Five steel posts stand on a turntable and carry a heavy motor unit. Each needs a foot, so the year's need is 300.

Take the post's axis as datum. The table has M8 threads at (0, ±52) mm and 8 mm dowels at (17, −52) and (−17, 52), standing 12 mm proud. The post's end has an M10 thread, 20 mm deep, and holes for 5 × 12 mm dowels at (9.5, −7) and (−9.5, 7), 6.5 mm deep. The post that takes the worst load is 35 × 50 mm in section and 272 mm tall.

When the vehicle brakes hard, about 500 N pushes that post's top sideways, in any direction. The posts' tops locate the load, so they must stand upright and return to the same spot after removal. Nothing may project below the table's surface. Oil and hand tools are about.

The sideways push tips the foot with 500 N × (272 + 19) mm = 146 Nm. Across its narrow side, 56 mm wide, the two M8 screws hold this with 146/0.028 = 5.2 kN together, which is light for them. The foot is 130 mm long, so the screw heads stand clear of the post.

Its thickness follows from the M10 screw that holds the post from below. The head needs a bore 18 mm wide and 11 mm deep to stay above the table. With 8 mm of steel over it, the foot is 19 mm thick.

The blank is laser cut from S235 and both faces are then milled. An error of 0.1 mm across the 56 mm would lean a tall post by 0.5 mm at its top. Two reamed 8.03 mm holes slip over the table's dowels, and two 5 mm dowels, pressed into the top, set the post's direction. The foot is tumbled and blackened.

The part in FreeCAD (millimetres):

```python
"""Post foot."""

import FreeCAD as App
import Part
from FreeCAD import Vector

FOOT = (56, 130, 19)
FOOT_SCREWS = [(0, -52), (0, 52)]
FOOT_DOWELS = [(17, -52), (-17, 52)]
ROOT_SEAT = (18, 11)
POST_DOWEL = (5, 12)
POST_DOWELS = [(9.5, -7), (-9.5, 7)]
CLEAR = {3: 3.4, 4: 4.5, 5: 5.5, 6: 6.6, 8: 9, 10: 11, 12: 13.5}
SLIP = 0.03


def holes(z, spots, diameter, depth):
    """Holes that go down from a plane."""
    return [Part.makeCylinder(diameter / 2, depth, Vector(x, y, z - depth)) for x, y in spots]


POST_DOWEL_HOLE = POST_DOWEL[1] / 2 + 0.5


def make_post_foot():
    length, width, height = FOOT
    foot = Part.makeBox(length, width, height, Vector(-length / 2, -width / 2, 0))
    corners = [e for e in foot.Edges if e.BoundBox.ZLength > height / 2]
    foot = foot.makeFillet(4, corners)

    cutters = holes(height, FOOT_SCREWS, CLEAR[8], height)
    cutters += holes(height, FOOT_DOWELS, 8 + SLIP, height)
    cutters += holes(height, [(0, 0)], CLEAR[10], height)
    cutters.append(Part.makeCylinder(ROOT_SEAT[0] / 2, ROOT_SEAT[1]))
    cutters += holes(height, POST_DOWELS, POST_DOWEL[0], POST_DOWEL_HOLE)
    for cutter in cutters:
        foot = foot.cut(cutter)
    return foot.removeSplitter()


result = make_post_foot()
Part.show(result)
```
